One connecting piece, please, between an upright piston rod and the wire fork that lifts a performer's nose. From above comes an M4 rod end with 15 mm of thread and a thin lock nut; the rod can't turn. From below come two 2 mm stainless wires, side by side and touching, with 8 mm of straight end to be held for good. Take the underside of the lock nut as datum: the wires' first bend is 53 mm below it. The fork's tips lie 17 mm behind the axis and carry up to 12.7 N, or 20.4 N if blocked on the way down. At fitting, the fork's height must be adjustable by 5 mm up and 4 mm down. It hangs in full view before the face, so slim and bright.

The thread does two jobs: it joins the rod and sets the height. At the middle setting the rod enters by 8 mm. Going up 5 mm takes 13 mm of thread, and going down 4 mm still leaves 4 mm engaged, so the M4 thread is 14.5 mm deep. Because the rod can't turn, whole turns of the stem keep the fork facing the nose.

Both wires share one 4.1 mm hole, 8 mm deep, which leaves room for solder and saves drilling two small holes.

The stem is 303 bar, 6 mm across and 30 mm long, turned and polished. The two holes leave nearly 3 mm of solid metal between them. At the wire hole the wall is 0.95 mm, and the offset load bends it to 20.4 x 17/16.6 = 21 MPa. Both ends have 0.3 mm chamfers.

If the stem were round all over, no spanner could hold it while the lock nut is tightened, and holding it by the fork would strain the wires. So it has two flats for a 5 mm spanner, 5 mm long, from 9 to 14 mm above its lower end. They lie clear of the wire hole's full bore and of the thread, and leave a wall of (5 - 3.3)/2 = 0.85 mm at the tap drill's hole. They look to the sides, and the fork is soldered in with its tips reaching back parallel to them. The offset load then meets the full 6 mm: the section modulus there is 18.8 mm3, against 16.6 at the wire hole, which stays the weakest place.

The model, in build123d:

```python
"""Nose stem. z = 0 is the lower end, where the wires enter; the lock nut's underside bears on the upper end, z = 30."""

from build123d import *

ROD_D = 4
STEM_D = 6
STEM_L = 30
STEM_HOLE = 4.1
STEM_DEPTH = 8
STEM_THREAD = 14.5
STEM_DRILLED = 17
STEM_FLATS = 5  # across, for the spanner that holds the stem while the lock nut is tightened
STEM_FLATS_FROM = 9
STEM_FLATS_L = 5


def turned(*outline):
    """A solid of revolution about z from (radius, z) corners."""
    with BuildPart() as part:
        with BuildSketch(Plane.XZ):
            Polygon(*outline, align=None)
        revolve(axis=Axis.Z)
    return part.part


def drilled(d, at, along, depth):
    """A blind hole with a drill's point."""
    return Plane(origin=at, z_dir=along).location * turned((0, 0), (d / 2, 0), (d / 2, depth), (0, depth + 0.3 * d))


def tap_drill(d):
    return {3: 2.5, 4: 3.3, 5: 4.2, 8: 7, 12: 11}[d]


def tapped(d, at, along, thread, depth):
    """A blind tapped hole: the thread at its major diameter, then the tap drill."""
    core = tap_drill(d) / 2
    return Plane(origin=at, z_dir=along).location * turned((0, 0), (d / 2, 0), (d / 2, thread), (core, thread), (core, depth), (0, depth + 0.6 * core))


r = STEM_D / 2
with BuildPart() as part:
    add(turned((0, 0), (r - 0.3, 0), (r, 0.3), (r, STEM_L - 0.3), (r - 0.3, STEM_L), (0, STEM_L)))
    add(tapped(ROD_D, (0, 0, STEM_L), (0, 0, -1), STEM_THREAD, STEM_DRILLED), mode=Mode.SUBTRACT)
    add(drilled(STEM_HOLE, (0, 0, 0), (0, 0, 1), STEM_DEPTH), mode=Mode.SUBTRACT)
    with Locations(*((side * (STEM_FLATS + STEM_D) / 2, 0, STEM_FLATS_FROM) for side in (-1, 1))):  # flats to the sides; the fork reaches back toward +y
        Box(STEM_D, STEM_D, STEM_FLATS_L, align=(Align.CENTER, Align.CENTER, Align.MIN), mode=Mode.SUBTRACT)

result = part.part
```
